- Job: lines and stiffens the hatch opening of a small survey boat, and gives the lid's seal something to seal against.
- Datum: deck surface z = 0, middle of the opening.
- Deck: 2.1 mm ASA with a raised rim. The rim's underside is flat at z = +1.9, from the opening (341 × 247, corners R22.5) out to about 360 × 266.
- Lid: a spigot 335 × 241, corners R19.5. A soft 5 mm tube stands 1.5 mm proud of it all round, centred at z = -7, and must be squeezed by 1 mm.
- Two lid hooks, 20 wide, at y = ±70, catch the frame's lower fore edge at z = -18.1. Each pushes 60 N up and 80 N outward.
- Trays 236 mm wide must pass through.
- 100 a year; wet, salty.

The seal sets the bore. The tube stands 1.5 mm proud and needs 1 mm of squeeze, so the bore clears the spigot by 0.5 mm a side: 336 × 242. That also passes the 236 mm trays.

I mill the frame in one piece from ABS, which bonds well to the ASA deck and has no joint in the sealing face. It runs from the rim's underside down to the hooks' level, 20 mm in all. The top 5 mm is a flange 11 wide, of which 8.5 mm lies under the deck for adhesive. The hooks pull upward, so they press that joint together.

Below the flange a web 6 mm thick is enough. Over the 20 mm width of one hook, 80 N at 15 mm bends it to 80 × 15 / 120 = 10 MPa. A 2 mm chamfer at the top of the bore leads the tube in without rolling it.

The model, in CadQuery:

```python
"""Hatch frame. Stiffens the deck round the opening, and gives the gasket its bore and the hooks their seat.

Here z = 0 is the frame's top face, 1.9 above the deck surface."""

import cadquery as cq

OPENING = (336, 242, 20)
FRAME_W = 11
FRAME_H = 20
FRAME_WEB = 6
FRAME_FLANGE = 5
FRAME_LEAD_IN = 2


def hatch_outline(grow):
    """About the hatch's middle, so far outside its clear opening."""
    return (
        cq.Sketch()
        .rect(OPENING[0] + 2 * grow, OPENING[1] + 2 * grow)
        .vertices()
        .fillet(OPENING[2] + grow)
        .reset()
    )


flange = cq.Workplane("XY").placeSketch(hatch_outline(FRAME_W)).extrude(-FRAME_FLANGE)
web = cq.Workplane("XY").placeSketch(hatch_outline(FRAME_WEB)).extrude(-FRAME_H)
opening = cq.Workplane("XY").placeSketch(hatch_outline(0)).extrude(-FRAME_H)

frame = (
    flange.union(web)
    .cut(opening)
    .faces(">Z")
    .wires(cq.selectors.LengthNthSelector(0))
    .edges()
    .chamfer(FRAME_LEAD_IN)
)

result = frame
```
